In three places on the panel a 2 mm steel plate with an 8.2 mm wide slot slides along another 2 mm sheet, which has an 8.2 mm hole. We want one pin for all three. It must hold the two sheets together, let the slotted one move freely, and come out again for service.

Two pins guide the slide over the earthing port, which a thumb lifts by 55 mm. Behind one of them a lock magnet stands 5 mm from the rear sheet's back, so nothing may reach that far. The third pin ends the swing of the instrument door through a slotted stay. A push of 100 N on the open door's edge, 776 mm from its hinge, acts on the stay at a lever of only 72 mm: 1.1 kN across the pin.

Condensation occurs at night. Annual need: 4,500.

Two sheets make 4 mm, and the pin leaves 4.5 between head and clip, so the slotted plate slides with 0.5 mm of play.

The shank is 8 mm, a loose fit in the 8.2 mm hole and slot. The door stay's 1.1 kN shears it with 1,100 / 50 = 22 MPa and presses on the 2 mm sheet with 1,100 / (8 × 2) = 69 MPa, both low for steel.

A 12 mm head, 2.5 mm high, covers the slot's edges by almost 2 mm each side. At the other end a 6 mm groove takes a standard E-clip, which comes off with a screwdriver. The tail reaches 3 mm past the grip, so it stands at most 3.5 mm out of the rear sheet and stays clear of the magnet.

All of it is round, so it is turned from free-cutting bar, tumbled, and zinc plated against condensation.

The part in CadQuery (millimetres):

```python
"""Slide pin."""

import cadquery as cq

PIN_D = 8
PIN_HEAD = (12, 2.5)
PIN_TAIL = 3
CLIP_GROOVE = (6, 0.75)  # DIN 6799 6
T = 2
SLIDE_GRIP = 2 * T + 0.5

grip = SLIDE_GRIP

(head, height), (groove, width), tip = PIN_HEAD, CLIP_GROOVE, -grip - PIN_TAIL
pin = (
    cq.Workplane("XZ")
    .polyline([
        (0, height),
        (head / 2, height),
        (head / 2, 0),
        (PIN_D / 2, 0),
        (PIN_D / 2, -grip),
        (groove / 2, -grip),
        (groove / 2, -grip - width),
        (PIN_D / 2, -grip - width),
        (PIN_D / 2, tip + 0.5),
        ((PIN_D - 1) / 2, tip),
        (0, tip),
    ])
    .close()
    .revolve(360, (0, 0, 0), (0, 1, 0))
)

result = pin
```
